This box holds the six cells of a sealed 12 V lead-acid battery, in a 328 x 180 mm tray that it may fill but not exceed. Measured from the plates' feet, each cell's plate group is 231 mm high and 165 wide, and grows from 45.5 mm thick at the foot to 49.5 at the top under its own squeeze; the groups stand in a row at 51.1 mm pitch, and the tray floor may lie up to 5 mm below them. Lead links 11 mm across pass between cells at 247.5 mm, 45 mm off the middle on alternate sides. The cover closes on every wall and partition at 247 mm, on an outline of 311 x 174.2, with notches 12 mm high over the links; its skirt, 325 x 177 inside with guides 313.6 apart at the ends, reaches down to 236.5. Acid wets the inside. The ends should bulge at most 1.2 mm at 41 kPa. We need 100,000 a year.

Polypropylene resists the acid and welds to a cover of its own kind, and injection moulding makes all six cells at once. The groups widen upward, which suits cores with 0.5° of draft; partitions taper from 5.6 mm at the floor to 1.1 at the top.

The floor is 3 mm and the sides 3.3. The ends span 170 mm with no partition to tie them, so they are 5.5 mm, thinned to 3.9 where crossed ribs about 8 mm deep stiffen them. These ribs use the length left inside the tray. Alone, the ends would still bulge about 4.3 mm at 41 kPa, which misses the target by 3.1 mm. The crossed ribs, 3.6 mm wide on 3.9 mm of wall, already risk shallow sinks inside, and thicker ones would sink more. So I've asked the tray's designer for steel ends 4 mm thick and 328 mm apart, as high as the ribs and held at both sides. The ribs come to rest on them within 0.4 mm and the steel bends about 0.5 mm, which keeps the bulge under 1.2 mm in the tray; outside it, or in a tray without these ends, the miss remains.

The links lie level with the rim, so each partition rises 12 mm there in an ear that surrounds its hole. The ears slope at 45° so that a hot plate can follow them. The rim is moulded with 1 mm of extra height, as stock to melt into the cover.

CAD program (CadQuery, mm):

```python
"""Case. As welded; with melt = MELT, as moulded. z = 0 is its underside, 3 mm below the plates' feet."""

import cadquery as cq
from math import cos, hypot, radians, sin, tan

WALL = 3
DRAFT = 0.5
SIDES = (-1, 1)
CASE_L, CASE_W, CASE_H, CORNER_R = 316, 176.6, 250, 4
FLANGE_L, FLANGE_Z, FLANGE_H = 328, 234.5, 4.5
NECK_L, NECK_W, LIP_L, LIP_W, LIP_H = 313, 176.2, 311, 174.2, 3  # the neck centres the cover, the lip above it is welded
MELT, FLASH = 1, 0.8  # the hot plate melts so much off case and cover each, into beads that stand so far out
CELLS, CELL_PITCH, CELL_W, CELL_R = 6, 51.1, 170.5, 1  # these leave walls of 5.5 at the ends and 3.3 at the sides
FLOOR, PARTITION = 3, 1.1  # partitions thicken downward with the cores' draft
EAR_W, EAR_H = 12, 12  # each partition rises into the cover at its link, which leaves the case's height to the plates
LINK_Z, LINK_D, LAND_D = 250.5, 11, 16  # weld holes and the lands that seal round them; cored instead of punched
COLUMNS, COLUMN_PITCH, ROW_PITCH, ROW_Z = 5, 30, 30.5, 51
PLAIN_ROWS, CROSSED_ROWS, CROSSED_SUNK = 2, 4, 1.6  # the crossed fields lie deeper than the wall round them
RIB_R, RIB_RUNOUT, RIB_DRAFT = 1.25, 12, 1  # uprights and rails are 0.7 of the wall wide at the root, so that their crossings sink little
CROSS_R, CROSS_ARM, CROSS_TIP, TIP_R = 1.7, 11, 21, 0.35  # the crosses narrow into the corners, where eight ribs would make a lump
UPRIGHT_X, RAIL_X, CROSS_X, LOW_RAIL_X = 163.9, 163.8, 163.6, 162.8  # crests; the ribs make up in depth what they lack in width
SEAL_RIB = 2.5
CASE_BEAD = (1.1, 1.3, 2)
ROW_Y = 45
RISER_BITE = 0.1
CORE_Z = CASE_H + EAR_H + MELT
CELL_X = [(i - (CELLS - 1) / 2) * CELL_PITCH for i in range(CELLS)]
POSITIVE_SIDE = [-1, 1] * (CELLS // 2)  # the lug row of each cell's positives
LINKS = [(x + CELL_PITCH / 2, side * ROW_Y) for x, side in zip(CELL_X[:-1], POSITIVE_SIDE)]


def cell_wall(z):
    """From the middle of a cell to its partition, at height z."""
    return (CELL_PITCH - PARTITION) / 2 - (CORE_Z - z) * tan(radians(DRAFT))


def rounded_block(length, width, z, height, radius=CORNER_R, taper=None):
    """A block with rounded corners, extruded from height z."""
    outline = cq.Sketch().rect(length, width).vertices().fillet(radius)
    return cq.Workplane("XY", origin=(0, 0, z)).placeSketch(outline).extrude(height, taper=taper)


def rib_section(at, along, crest, radius=RIB_R):
    """A round-crested rib, rooted in the end wall; at and along are (y, z)."""
    root = CASE_L / 2 - CROSSED_SUNK - WALL
    height = crest - root
    x = height - radius + radius * sin(radians(RIB_DRAFT))
    y = radius * cos(radians(RIB_DRAFT))
    foot = y + x * tan(radians(RIB_DRAFT))
    return (
        cq.Workplane(cq.Plane((root, *at), (1, 0, 0), (0, *along)))
        .moveTo(x, y)
        .lineTo(0, foot)
        .lineTo(0, -foot)
        .lineTo(x, -y)
        .threePointArc((height, 0), (x, y))
        .close()
    )


def end_ribs():
    """The lattice that stiffens an end wall. Its uprights run out toward the foot."""
    ys = [(i - COLUMNS / 2) * COLUMN_PITCH for i in range(COLUMNS + 1)]
    zs = [ROW_Z + i * ROW_PITCH for i in range(PLAIN_ROWS + CROSSED_ROWS)] + [FLANGE_Z + 1]
    foot = ROW_Z - WALL

    cross = cq.Workplane()
    stations = [(-CROSS_TIP, TIP_R), (-CROSS_ARM, CROSS_R), (CROSS_ARM, CROSS_R), (CROSS_TIP, TIP_R)]
    diagonal = hypot(COLUMN_PITCH, ROW_PITCH)
    for side in SIDES:
        y, z = side * COLUMN_PITCH / diagonal, ROW_PITCH / diagonal
        sections = [rib_section((s * y, s * z), (y, z), CROSS_X, radius).val() for s, radius in stations]
        cross = cross.union(cq.Solid.makeLoft(sections, True))

    ribs = cq.Workplane()
    for y in ys:
        ribs = ribs.union(rib_section((y, foot), (0, 1), UPRIGHT_X).extrude(zs[-1] - foot))
    for i, z in enumerate(zs[:-1]):
        crest = LOW_RAIL_X if i < PLAIN_ROWS else RAIL_X
        ribs = ribs.union(rib_section((ys[0], z), (1, 0), crest).extrude(ys[-1] - ys[0]))
    for y in ys:
        top = rib_section((y, foot), (0, 1), UPRIGHT_X).val()
        end = rib_section((y, foot - RIB_RUNOUT), (0, 1), CASE_L / 2 - 1, RIB_R / 2).val()
        ribs = ribs.union(cq.Solid.makeLoft([top, end]))
    for y in ys[:-1]:
        for z in zs[PLAIN_ROWS:-1]:
            ribs = ribs.union(cross.translate((0, y + COLUMN_PITCH / 2, z + ROW_PITCH / 2)))
    return ribs


def end_recess():
    """The ground of the lattice: it falls away through the plain rows, and is deepest behind the crosses."""
    steps = (ROW_Z, -WALL), (FLANGE_Z, -WALL), (FLANGE_Z, CROSSED_SUNK), (ROW_Z + PLAIN_ROWS * ROW_PITCH, CROSSED_SUNK), (ROW_Z, 0)
    points = [(CASE_L / 2 - (FLANGE_Z - z) * tan(radians(DRAFT)) - depth, z) for z, depth in steps]
    return cq.Workplane("XZ").polyline(points).close().extrude(COLUMNS * COLUMN_PITCH / 2, both=True)


def ears(rise):
    """The partitions' ears, with ramps of 45 degrees that the hot plate follows; rise lifts them off their welded height."""
    blocks = cq.Workplane()
    for x, y in LINKS:
        blocks = blocks.union(
            cq.Workplane("YZ", origin=(x, y, CASE_H + rise))
            .polyline([(-EAR_W / 2 - EAR_H, 0), (EAR_W / 2 + EAR_H, 0), (EAR_W / 2, EAR_H), (-EAR_W / 2, EAR_H)])
            .close()
            .extrude(SEAL_RIB, both=True)
        )
    return blocks


def cell_room():
    return (
        cq.Workplane("XY", origin=(0, 0, CORE_Z))
        .rect(CELL_PITCH - PARTITION, CELL_W)
        .extrude(FLOOR - CORE_Z, taper=DRAFT)
        .edges("not #Z")
        .fillet(CELL_R)
    )


def weld_bead(rise, height, rib, wall):
    """The melt as it lies along the seam, on partitions as thick as rib and sides as thick as wall; its top is rise above the seam."""
    over, under = ears(rise), ears(rise - height)
    openings = (
        cq.Workplane("XY", origin=(0, 0, CASE_H + rise))
        .rarray(CELL_PITCH, 1, CELLS, 1)
        .box(CELL_PITCH - rib - 2 * FLASH, LIP_W - 2 * (wall + FLASH), 3 * EAR_H)
    )
    return (
        rounded_block(LIP_L + 2 * FLASH, LIP_W + 2 * FLASH, CASE_H + rise, -height, CORNER_R + FLASH)
        .union(over)
        .cut(under)
        .cut(openings)
    )


def link_hole(welded=False):
    """The hole in a partition; once welded, with the print that the lead link presses into each face round it."""
    hole = cq.Workplane("YZ").circle(LINK_D / 2).extrude(WALL, both=True)
    if welded:
        face = CELL_PITCH / 2 - cell_wall(LINK_Z) - RISER_BITE
        for side in SIDES:
            hole = hole.union(cq.Workplane("YZ", origin=(side * face, 0, 0)).circle(LAND_D / 2).extrude(side * WALL))
    return hole


melt = 0

ribs, recess, raised, room = end_ribs(), end_recess(), ears(melt), cell_room()
hole, bead = link_hole(welded=not melt), weld_bead(0, *CASE_BEAD)

case = rounded_block(CASE_L, CASE_W, FLANGE_Z, -FLANGE_Z, taper=DRAFT)
for angle in (0, 180):
    case = case.cut(recess.rotate((0, 0, 0), (0, 0, 1), angle))
case = (
    case.union(rounded_block(FLANGE_L, CASE_W, FLANGE_Z, FLANGE_H))
    .union(rounded_block(NECK_L, NECK_W, FLANGE_Z, CASE_H - LIP_H - FLANGE_Z))
    .union(rounded_block(LIP_L, LIP_W, CASE_H - LIP_H, LIP_H + melt))
    .union(raised)
)
for angle in (0, 180):
    case = case.union(ribs.rotate((0, 0, 0), (0, 0, 1), angle))
for x in CELL_X:
    case = case.cut(room.translate((x, 0, 0)))
for x, y in LINKS:
    case = case.cut(hole.translate((x, y, LINK_Z)))
if not melt:
    case = case.union(bead)

result = case
```
